Design the removable front of a printer's electrical box. It closes mains voltage in, so it opens only with a tool.

The box is 1.5 mm steel, 215 wide and 257 high outside; its walls' front edges are free. Datum: the middle of the lower front edge; x to the right as seen from the front, z up, depth inward. Your part's face ends flush with those edges. The box has clearance holes for M4 screws 13 mm deep: in both side walls at z = 24 and 233, in the top at x = ±75.

It carries an 80 mm fan centred on (37, 87), with screws on a 71.5 mm square that also hold a 112 mm filter grille in front, and three round M20 sockets at (-20, 207), (62, 207) and (-84, 140).

A power supply on the box's floor, 30 mm high, comes within 16.5 mm of the front from x = -66 to 92.

We need 200 a year, in a white finish to match the box.

A flat sheet would need a frame to screw to. Instead I fold lips that lie inside the box's walls and take the screws there. The sheet is 1.5 mm DC01 steel, laser-cut, bent and powder coated, with an earth stud welded on before coating. The stud is M4 x 10 and stands inside the face at (-30, 150). It and the steel round its foot are masked, or the paint would cut the door off from earth. The program doesn't draw it.

The face is 212 mm wide and fills the opening between the walls. There is no gap at the sides and top. The box's free edges spring by the thickness of the paint, and the screws pull wall and lip together. At the floor I leave 0.3 mm.

The lips are 22 mm deep. The holes for M4 press nuts lie 13 mm from the face, clear of the bend, with their centres 9 mm from the lips' edges. There are four at the sides and two at the top. The bottom has no lip, since a 22 mm one would strike the power supply, which stands 16.5 mm back.

The fan gets a 76 mm opening and four 4.5 mm holes. The grille over it keeps fingers from the blades and from the mains behind them. The sockets get 20.2 mm holes.

CAD program (CadQuery, mm):

```python
"""Control door.

The origin is the middle of the lower edge of the box's back, 145 behind the brief's datum: the door's face lies at y = -145, and y points inward.
"""

import cadquery as cq

CLEAR = {3: 3.4, 4: 4.5, 5: 5.5, 6: 6.6, 8: 9, 12: 13}
CLINCH = {3: (4.2, 6.3, 1.5), 4: (5.4, 7.9, 2), 6: (8.7, 11, 4)}  # self-clinching nuts: hole, body, height
BOX_W = 215
BOX_D = 145
BOX_H = 257
BOX_T = 1.5
DOOR_LIP, DOOR_SCREW_X, DOOR_SCREW_Y, DOOR_SCREW_Z = 22, (-75, 75), -BOX_D + 13, (24, 233)
FAN_AT = (37, 87)
FAN = 80
FAN_HOLES = 71.5
SOCKET_AT, USB_AT = [(-20, 207), (62, 207)], (-84, 140)

t, half = BOX_T, BOX_W / 2 - BOX_T
bottom, top = t + 0.3, BOX_H - t
bend = 2 * t  # outer radius; the inner one is t
flat_x, flat_z = half - bend, top - bend  # where the bends begin
ear = t - 0.2  # the walls meet corner to corner

# the face with its two side lips
door = (
    cq.Workplane("XY", origin=(0, -BOX_D, bottom))
    .moveTo(-half, DOOR_LIP)
    .lineTo(-half, bend)
    .tangentArcPoint((-flat_x, 0), relative=False)
    .lineTo(flat_x, 0)
    .tangentArcPoint((half, bend), relative=False)
    .lineTo(half, DOOR_LIP)
    .lineTo(half - t, DOOR_LIP)
    .lineTo(half - t, bend)
    .tangentArcPoint((flat_x, t), relative=False)
    .lineTo(-flat_x, t)
    .tangentArcPoint((-half + t, bend), relative=False)
    .lineTo(-half + t, DOOR_LIP)
    .close()
    .extrude(flat_z - bottom)
)

# the top lip
top_lip = (
    cq.Workplane("YZ", origin=(0, -BOX_D, 0))
    .moveTo(DOOR_LIP, top)
    .lineTo(bend, top)
    .tangentArcPoint((0, flat_z), relative=False)
    .lineTo(0, bottom)
    .lineTo(t, bottom)
    .lineTo(t, flat_z)
    .tangentArcPoint((bend, top - t), relative=False)
    .lineTo(DOOR_LIP, top - t)
    .close()
    .extrude(flat_x, both=True)
)
door = door.union(top_lip)

# beyond the bends, the lips reach into the corners
leg = DOOR_LIP - bend
door = door.union(
    cq.Workplane("XY", origin=(0, -BOX_D + bend, top - t))
    .box(2 * (flat_x + ear), leg, t, centered=(True, False, False))
)
for x in (-half, half - t):
    door = door.union(
        cq.Workplane("XY", origin=(x, -BOX_D + bend, bottom))
        .box(t, leg, flat_z + ear - bottom, centered=False)
    )

# clinch nuts in the lips
door = door.cut(
    cq.Workplane("XY", origin=(0, 0, top))
    .pushPoints([(x, DOOR_SCREW_Y) for x in DOOR_SCREW_X])
    .circle(CLINCH[4][0] / 2)
    .extrude(-t)
)
door = door.cut(
    cq.Workplane("YZ")
    .pushPoints([(DOOR_SCREW_Y, z) for z in DOOR_SCREW_Z])
    .circle(CLINCH[4][0] / 2)
    .extrude(half, both=True)
)

# fan, sockets and USB in the face
face = cq.Plane.named("XZ", origin=(0, -BOX_D, 0))
door = door.cut(cq.Workplane(face).center(*FAN_AT).circle((FAN - 4) / 2).extrude(-t))
door = door.cut(
    cq.Workplane(face)
    .center(*FAN_AT)
    .rect(FAN_HOLES, FAN_HOLES, forConstruction=True)
    .vertices()
    .circle(CLEAR[4] / 2)
    .extrude(-t)
)
door = door.cut(cq.Workplane(face).pushPoints([*SOCKET_AT, USB_AT]).circle(20.2 / 2).extrude(-t))

result = door
```
